Holds the supply cable of a show figure, so that a tug never reaches the plug.

- Datum: the underside of a 25 mm square steel deck beam, which the part hangs from. Its centre is the beam's centre line.
- The cable, 10 mm thick, comes down from a plug that ends 44 mm below the datum. It then turns and runs to the rear, 92 mm below the datum and 17.3 mm to one side of the part's centre.
- A bought P-clip holds it: one M5 screw, 13 mm below the cable's axis, with the clip's seat 7.3 mm from that axis.
- The clip's nut is on the cable's side. The screw is 12 mm long with a head 8.5 mm across.
- Load: 150 N along the cable.
- Splashed from the floor, and visible from behind.
- 20 a year.

The clip's seat has to be 10 mm from the part's centre, which a 20 mm square tube gives directly. I take S235, 20 x 1.5 mm, sawn to 115 mm, welded to the beam, primed and painted black.

The pull of 150 N acts 92 mm below the weld: 13.8 N m on a section of 637 mm³, or 22 MPa.

A 12 mm screw can't pass through the whole tube. So the near wall has a 10 mm hole that lets the 8.5 mm head and the key in, and the far wall a 5.5 mm hole for the shank. The head bears on the inside of that wall, and the clip and its nut sit outside. Both holes are drilled on one axis, 10 mm above the lower end.

The part in OpenSCAD (millimetres):

```openscad
// Cable post. Hangs under the deck and carries the supply cable's clip. The screw's head passes one wall and bears on the other.
// z = 0 is the lower end, and the beam's underside is at z = 115. The clip sits on the wall at -x.

$fn = 96;

POST = 20;
POST_WALL = 1.5;
CABLE_POST_L = 115;
CABLE_POST_HOLES = [5.5, 10];
CLIP_SCREW_Z = 10;

eps = 0.01;

module square_tube(side, wall, length) {
    linear_extrude(length)
        difference() {
            offset(r = wall) square(side - 2 * wall, center = true);
            square(side - 2 * wall, center = true);
        }
}

difference() {
    square_tube(POST, POST_WALL, CABLE_POST_L);
    translate([0, 0, CLIP_SCREW_Z])
        rotate([0, 90, 0]) {
            cylinder(d = CABLE_POST_HOLES[0], h = POST + 2 * eps, center = true);
            cylinder(d = CABLE_POST_HOLES[1], h = POST / 2 + eps);
        }
}
```
